This is the swinging arm of a skateboard truck, which carries the axle. Origin: the middle of its ring. Z runs along the kingpin, Y toward the board's end, X along the axle. The road's direction leans 12° from Z toward -Y.

- Bushings 25 mm across press on the ring at Z ±2. The 9.5 mm kingpin between them tilts up to 19° in the ring.
- A 23 mm washer and a 9/16 in nut sit above; the pin's tip is at Z 21.8. A socket must reach the nut.
- Steel axle, 7.94 mm, at Y 19.2, Z 15.3, with a knurled band 8.1 mm across and 94 long in the middle. Wheel washers, 11.5 mm across, stop at X ±72. The wheels' recesses narrow from 31 mm at X 66.8 to 21.6 at X 72.8.
- A 12 mm ball end, centred at Y 35.5, Z -27.7, rocks in a cup; its stub points at the axle.

Landings put 2 kN on each wheel at X ±84.8. Riders slide it along kerbs, so it must touch before the pin does. 40,000 a year.

Ring, beam and stub in one piece, with a steel axle through 144 mm of it, point to casting. I pour aluminium A356 round the axle in a gravity die. The knurled band locks it, and no deep hole has to be drilled. T6 follows, then polishing.

The end shoulders are the slimmest part of the beam, 15.5 mm at the root and 12.5 at the washer, so that they fit inside the wheels. As a solid round the slim end sees 2,000 × 12.8 / 192 = 133 MPa, against about 185 in T6. Inboard the beam swells and a keel runs down into the stub.

The beam's middle is fattened toward the road until it stands 3.3 mm beyond the kingpin's tip, as metal to grind on.

The ring is 35 mm across with a 4 mm web between two 25.2 mm seats. Its 15 mm eye lets the pin tilt without touching. A notch 31 mm wide above it leaves room for washer, nut and socket. Faces along the kingpin have draft, since the die opens that way; only the flat end faces at X ±70 and ±72 have none, and the casting shrinks away from those.

Two die halves alone would not let this shape go. The stub leans 21° from the kingpin, and its ball, which reaches Y 41.5, lies partly under the keel's rounded toe, which reaches Y 37.8. Die steel in the gap between them would be trapped. I therefore give the die a slide that shapes the stub's outer side and the toe's underside, and draws out toward +Y before the halves open. The seam that it leaves on the ball is polished flush, since the ball rocks in the cup.

The model, in CadQuery:

```python
"""Hanger."""

import cadquery as cq
from math import acos, atan2, cos, degrees, radians, sin, tan

RING_Y, AXLE_Y = -15, 7
RING_Z, AXLE_Z, BALL_Z = 44, 55, 9.5
KINGPIN_TILT, PIVOT_ANGLE = 12, 50
DRAFT = 3
BLEND_R = 1.5
HANGER_L, BEAM_L, SHOULDER_D = 144, 140, (15.5, 12.5)  # the ends lie inside the wheels
RING_D, RING_T, RING_BLEND_R, WING_R, KEEL_R = 35, 9, 8, 4, 8
WEB_T, EYE_D, STUB_D, SEAT_PLAY = 4, 15, 12, 0.1
NOTCH_W, NOTCH_R, NOTCH_Z = 31, 10, 4.6
BARREL_R, KEEL_DEPTH = (8.3, 10.3, 35, 2), (1.5, 30, 19.5, 2)
WING_REACH, WING_DROP = (5.5, 24, 21, 3), (0, 15.3, 34, 6)
CROWN = (1, 4.2, 58, 6)  # the barrel's middle lies so far toward the road from the axle: metal to grind on, 3 beyond the kingpin
CREASE = (0, 1, 50, 6)  # how far the barrel's flank is drawn in over the wing: at 1 it stands at the draft
HOLLOW = (0, 40, 42, 4)  # the angle at which the underside arches in
AXLE_D = 7.94
AXLE_L = 209.6
TIP_CHAMFER = 0.5
KNURL_D, KNURL_L = 8.1, 94  # the band that the hanger is cast onto, its teeth drawn plain
BUSHING_D = 25
BARREL_H = 13.25
STATIONS = [k * BEAM_L / 24 for k in range(-12, 13)]
BALL_Y = RING_Y + (RING_Z - BALL_Z) / tan(radians(PIVOT_ANGLE))
STUB_TILT = degrees(atan2(BALL_Y - AXLE_Y, AXLE_Z - BALL_Z))
KINGPIN = cq.Plane(cq.Location((0, RING_Y, RING_Z), (1, 0, 0), -KINGPIN_TILT))
SOCKET = cq.Plane(cq.Location((0, BALL_Y, BALL_Z), (1, 0, 0), STUB_TILT))
AXLE_AT = KINGPIN.toLocalCoords(cq.Vector(0, AXLE_Y, AXLE_Z))
STUB = cq.Plane(KINGPIN.location.inverse * SOCKET.location)


def make_bullet(diameter, length):
    """A round-ended pin, its ball's centre at the origin."""
    r = diameter / 2
    return (
        cq.Workplane("XZ")
        .moveTo(0, -r)
        .threePointArc((r * sin(radians(45)), -r * cos(radians(45))), (r, 0))
        .lineTo(r, length)
        .lineTo(0, length)
        .close()
        .revolve(360, (0, 0, 0), (0, 1, 0))
    )


def swell(x, far, middle, half, power):
    return far + (middle - far) / (1 + abs(x / half) ** power)


def polar(angle):
    return cq.Vector(cos(radians(angle)), sin(radians(angle)))


def beam_section(x):
    """The beam's outline: a belt round the axle's barrel, the wing's edge and the keel that runs into the stub."""
    axle, keel = cq.Vector(AXLE_AT.y, AXLE_AT.z), AXLE_AT - STUB.zDir * swell(x, *KEEL_DEPTH)
    barrel = axle + polar(90 + KINGPIN_TILT) * swell(x, *CROWN)
    wing = axle - cq.Vector(swell(x, *WING_REACH), swell(x, *WING_DROP))
    lobes = [(barrel, swell(x, *BARREL_R)), (wing, WING_R), (cq.Vector(keel.y, keel.z), KEEL_R)]
    sides = [
        degrees(atan2((q - p).y, (q - p).x) - acos((r - s) / (q - p).Length))
        for (p, r), (q, s) in zip(lobes, lobes[1:] + lobes)
    ]
    crease, hollow = (180 - DRAFT - sides[0] % 360) * swell(x, *CREASE), swell(x, *HOLLOW)
    turns = [(sides[2], sides[0] + crease), (sides[0] - crease, sides[1] + hollow), (sides[1] - hollow, sides[2])]
    arcs = [
        [c + polar(start + (end - start) % 360 * t) * r for t in (0, 0.5, 1)]
        for (c, r), (start, end) in zip(lobes, turns)
    ]
    (b0, b1, b2), (w0, w1, w2), (k0, k1, k2) = arcs
    return (
        cq.Workplane("YZ", origin=(x, 0, 0))
        .moveTo(b0.x, b0.y)
        .threePointArc(b1, b2)
        .spline([w0], tangents=[polar(turns[0][1] + 90), polar(turns[1][0] + 90)], includeCurrent=True)
        .threePointArc(w1, w2)
        .spline([k0], tangents=[polar(turns[1][1] + 90), polar(turns[2][0] + 90)], includeCurrent=True)
        .threePointArc(k1, k2)
        .close()
        .val()
    )


def make_axle():
    return (
        cq.Workplane("YZ")
        .circle(AXLE_D / 2)
        .extrude(AXLE_L / 2, both=True)
        .edges("%CIRCLE")
        .chamfer(TIP_CHAMFER)
        .union(cq.Workplane("YZ").circle(KNURL_D / 2).extrude(KNURL_L / 2, both=True))
    )


seat, web, eye, lean = BUSHING_D / 2 + SEAT_PLAY, WEB_T / 2, EYE_D / 2, tan(radians(DRAFT))

beam = cq.Workplane(obj=cq.Solid.makeLoft([beam_section(x) for x in STATIONS]))
ring = (
    cq.Workplane("XZ")
    .moveTo(0, -RING_T / 2)
    .lineTo((RING_D - RING_T) / 2, -RING_T / 2)
    .threePointArc((RING_D / 2, 0), ((RING_D - RING_T) / 2, RING_T / 2))
    .lineTo(0, RING_T / 2)
    .close()
    .revolve(360, (0, 0, 0), (0, 1, 0))
)

# the seam between beam and ring
hanger = (
    beam.union(ring)
    .edges(cq.selectors.BoxSelector((-RING_D, -RING_D, -RING_T), (RING_D, RING_D, RING_T), boundingbox=True))
    .filter(lambda e: e.geomType() != "CIRCLE")
    .fillet(RING_BLEND_R)
)

# the die shapes the stub's outer side with a slide that draws toward +Y
stub = make_bullet(STUB_D, (AXLE_AT - STUB.origin).Length / 2)
hanger = hanger.union(stub.val().moved(STUB.location))

notch = (
    cq.Workplane("XY", origin=(0, seat + 2 * SEAT_PLAY - RING_D / 2, NOTCH_Z))  # room for nut and washer
    .placeSketch(cq.Sketch().rect(NOTCH_W, RING_D).vertices().fillet(NOTCH_R))
    .extrude(RING_D, taper=-DRAFT / 2)
)
hanger = hanger.cut(notch)

# the two bushing seats, and the wide eye that lets the ring rock
seats = (
    cq.Sketch()
    .polygon([
        (0, NOTCH_Z), (seat + lean * (NOTCH_Z - web), NOTCH_Z), (seat, web), (eye + lean * web, web), (eye, 0), (eye + lean * web, -web),
        (seat, -web), (seat + 3 * lean * web, -WEB_T), (RING_D / 2 + web, -BARREL_H), (0, -BARREL_H), (0, NOTCH_Z),
    ])
    .vertices(cq.selectors.BoxSelector((seat - 1, -web - 1, -1), (seat + 1, web + 1, 1)))
    .fillet(BLEND_R)
)
hanger = hanger.cut(cq.Workplane("XZ").placeSketch(seats).revolve(360, (0, 0, 0), (0, 1, 0)))

for way in (-1, 1):
    shoulder = cq.Solid.makeCone(
        SHOULDER_D[0] / 2,
        SHOULDER_D[1] / 2,
        (HANGER_L - BEAM_L) / 2,
        AXLE_AT + cq.Vector(way * BEAM_L / 2, 0, 0),
        cq.Vector(way, 0, 0),
    )
    hanger = hanger.union(shoulder)

hanger = hanger.cut(make_axle().translate(AXLE_AT))

result = hanger
```
